- Winds one of the two tendons of a robot finger joint, and passes the servo's torque on to a ratchet that drives the second.
- Datum: the servo horn's face, z outward.
- Horn: 16 across, four M2 threads on a 12 circle, 3 deep.
- Tendon: 0.4 mm braided line, knotted at its end, three turns. It winds at a radius of 9.0, centred near z = 1.9.
- Ratchet: sits at z = 3.8. Four dogs on the diagonals between the threads, from radius 3.6 to 6.9, 2.6 wide, reach 1.6 down.
- An M2 screw on the axis holds the stack together and needs its nut here, 4 across flats and 1.6 thick.
- Other tendons pass at a radius of 10.3.
- Stall: 0.92 N m, 102 N in the line.
- 3,200 a year.

Everything has to fit into a disc 3.8 thick and 20 across, which leaves 0.3 to the passing tendons. It is printed solid in PLA on the horn's face.

The groove's floor has a radius of 8.8, so the line's centre runs at 9.0, and it is 1.2 wide for three turns side by side. The upper flank slopes at about 45° and prints without support.

Three M2 screws hold it to the horn. At stall the torque loads each with 0.92 / (3 × 0.006) = 51 N, and the line's sideways pull adds 102 / 3 = 34 N. Without a fourth screw they share unevenly, and the worst takes about 100 N. On the floor's 2 × 1.5 behind it that is 33 MPa, against some 60 that solid PLA bears in compression. Their heads sink into 4 mm counterbores over a 1.5 floor. The fourth hole takes no screw: the tendon's knot lies in it, and a 0.9 hole leads from there to the groove.

Four pockets on the diagonals take the dogs with 0.2 of play. The nut sits in a hexagon 1.9 deep in the underside, where the horn keeps it from falling out.

The part in CadQuery (millimetres):

```python
"""Lower spool."""

from math import sqrt
import cadquery as cq

FIT = 0.2  # play between printed faces
M2_HOLE = 2.4
M2_NUT = (4, 1.6)
HORN_PCD = 12
SPOOL_R, DRUM_R, SPOOL_FLOOR = 10, 8.8, 1.5
LOWER_T = 3.8
GROOVE_W = (1.9, 6.4)  # middle of this groove, and of the second tendon's on the spool above
PAWLS = 4
DOG_R = (3.6, 6.9)
DOG_W = 2.6
DOG_L = 1.6
DOG_ANGLE = 45


def drum(w):
    """A groove about w, with flanks that print without support."""
    return [(SPOOL_R, w - 1.3), (DRUM_R, w - 0.9), (DRUM_R, w + 0.3), (SPOOL_R, w + 1.4)]


def dogs(play=0):
    return (
        cq.Workplane("XY", origin=(0, 0, LOWER_T - DOG_L - play))
        .polarArray(sum(DOG_R) / 2, DOG_ANGLE, 360, PAWLS)
        .rect(DOG_R[1] - DOG_R[0] + 2 * play, DOG_W + play)
        .extrude(DOG_L + play)
    )


def make_lower_spool():
    spool = (
        cq.Workplane("XZ")
        .polyline([(0, 0), (SPOOL_R, 0), *drum(GROOVE_W[0]), (SPOOL_R, LOWER_T), (0, LOWER_T)])
        .close()
        .revolve(360, (0, 0, 0), (0, 1, 0))
        .faces(">Z")
        .workplane(origin=(0, 0, LOWER_T))
        .hole(M2_HOLE)
        .faces(">Z")
        .workplane(origin=(0, 0, LOWER_T))
        .polarArray(HORN_PCD / 2, 0, 360, 4)
        .cboreHole(M2_HOLE - 0.2, 4, LOWER_T - SPOOL_FLOOR)
    )
    nut = (
        cq.Workplane("XY")
        .polygon(6, 2 * (M2_NUT[0] + 0.1) / sqrt(3))
        .extrude(M2_NUT[1] + 0.3)
        .rotate((0, 0, 0), (0, 0, 1), 15)
    )
    # the knot lies in the fourth screw hole
    tendon = (
        cq.Workplane("XZ", origin=(0, -HORN_PCD / 2, GROOVE_W[0] + 0.2))
        .circle(0.9 / 2)
        .extrude(SPOOL_R - HORN_PCD / 2)
    )
    return spool.cut(dogs(FIT)).cut(nut).cut(tendon)


result = make_lower_spool()
```
